A lift's base stands on a rectangular frame, 1,360 x 660 mm outside, whose long sides are square tube 30 x 30 x 2. This part is the short member that closes the frame at front and rear and keeps its two long sides square and at their distance. A cross tube of the lift's base, 30 mm wide and 560 long, sits flush on top of it. The main supports lie further in, so the member hangs free outside them; up to 1 kN acts on each long side, about 95 mm away from it. The base's rails lie over the frame's corners, and at the front a cross rib of the frame stands only 10 mm behind the member. The machine lives outdoors, in rain and mud, and the frame has no end caps. 300 are needed a year.

The member carries little itself, so the corners matter most: they must stay square and keep water out of the tubes. I use the same 30 x 30 x 2 mild steel tube as the long sides and saw both ends at 45°. At each corner the two mitres close each other, and one weld all round seals them, so no caps are needed. The front corners must be welded before the rib behind them goes in, as no torch reaches the inner seam through a 10 mm gap. The rib's own front seams then lie in that gap and can't be welded, so a paintable sealant closes them against water. On top the weld is ground flush, so that the rails lie flat.

The long side measures 660 mm, the frame's full width, and the short side 600. That makes the outside length easy to check against the jig.

The top face is level with the sides and as wide as the cross tube above it, so that tube can be welded on along its edges, and the two then act as one deeper member. A butted end would save the angled cut but leave two open tube ends at each end of the frame.

CAD program (OpenSCAD, mm):

```openscad
// Frame end, drawn along z: its long, outer side faces +x and its top +y.

$fn = 96;

FRAME = [30, 30, 2, 4];  // width, height, wall, radius
FRAME_W = 660;

width = FRAME[0];
height = FRAME[1];
wall = FRAME[2];
radius = FRAME[3];
length = FRAME_W;

eps = 0.01;

module rounded_rectangle(w, h, r) {
    offset(r = r)
        square([w - 2 * r, h - 2 * r], center = true);
}

module tube() {
    linear_extrude(height = length + 2, center = true)
        difference() {
            rounded_rectangle(width, height, radius);
            rounded_rectangle(width - 2 * wall, height - 2 * wall, radius - wall);
        }
}

// What the 45 degree mitres leave, seen from the top
module mitred_outline() {
    outer = length / 2 + eps;
    inner = length / 2 - width - eps;
    x = width / 2 + eps;
    polygon([[x, -outer], [x, outer], [-x, inner], [-x, -inner]]);
}

intersection() {
    tube();
    rotate([90, 0, 0])
        linear_extrude(height = height + 2, center = true)
            mitred_outline();
}
```
